The last opening in our feedthrough's vacuum wall is the bore of an alumina stem, through which a live rod passes. Please close it with a cap that also holds the rod.

From the stem's end face as datum: the stem is 5.88 mm outside, 0.06 mm more when coated, with a 2.8 mm bore. The rod is stainless steel, 2.4 mm across; it is fed in through the stem after the cap is on, and runs on into the vacuum. Round the cap is the shield, 10.8 mm inside, at 5 kV to it; 4.2 mm beyond the datum the shield narrows to 7.9 mm. Keep open gaps above 1.8 mm.

A plug pushes the rod with up to 10 N. Bakes reach 450 °C. In the furnace the cap sits on top of the stem. 400 a year; no dies.

Kovar suits the alumina but not the steel rod, which outgrows it in the bake. I therefore keep the two joints apart: a skirt on the ceramic and a slim hub for the rod.

The skirt has a 6.0 mm bore and covers 1.5 mm of the stem; a floor 0.4 mm thick lies on the end face and adds to the braze. The filler goes under this floor. At 6.8 mm outside the skirt keeps 2.0 mm to the shield.

The hub is 3.25 mm outside with a 2.45 mm bore, so its wall is 0.4 mm. It ends 3.2 mm beyond the ceramic, where the rod is welded in from the vacuum side. A thin wall there melts easily and can yield a little. To the narrower part of the shield it keeps 2.5 mm.

A 0.2 mm chamfer at the floor leads the rod in, as it comes blind through the stem. Seat and bore are cut in one chucking, so they are concentric.

The model, in FreeCAD:

```python
"""Pin cap. Z runs into the vacuum from the skirt's mouth; the stem's end face is at z = 1.5."""

import FreeCAD as App
import Part
from FreeCAD import Vector

EDGE = 0.2
STEM_SEAT_D = 6
SEAL_WALL = 0.4
CAP_LAP, CAP_BORE, CAP_L = 1.5, 2.45, 4.7
SKIRT_D, CAP_HUB_D = STEM_SEAT_D + 2 * SEAL_WALL, CAP_BORE + 2 * SEAL_WALL


def boss(d, start, end):
    return Part.makeCylinder(d / 2, end - start, Vector(0, 0, start))


def rims(piece, *places):
    """The round edges at the given (diameter, z)."""
    return [edge for edge in piece.Edges if isinstance(edge.Curve, Part.Circle) for d, z in places
            if abs(2 * edge.Curve.Radius - d) + abs(edge.Curve.Center.z - z) < 0.001]


cap = boss(SKIRT_D, 0, CAP_LAP + SEAL_WALL)
cap = cap.fuse(boss(CAP_HUB_D, 0, CAP_L)).removeSplitter()
cap = cap.makeChamfer(EDGE, rims(cap, (SKIRT_D, CAP_LAP + SEAL_WALL)))
cap = cap.cut(boss(STEM_SEAT_D, 0, CAP_LAP))
cap = cap.cut(boss(CAP_BORE, 0, CAP_L)).removeSplitter()
cap = cap.makeChamfer(EDGE, rims(cap, (CAP_BORE, CAP_LAP)))  # leads the conductor in

result = cap
Part.show(result)
```
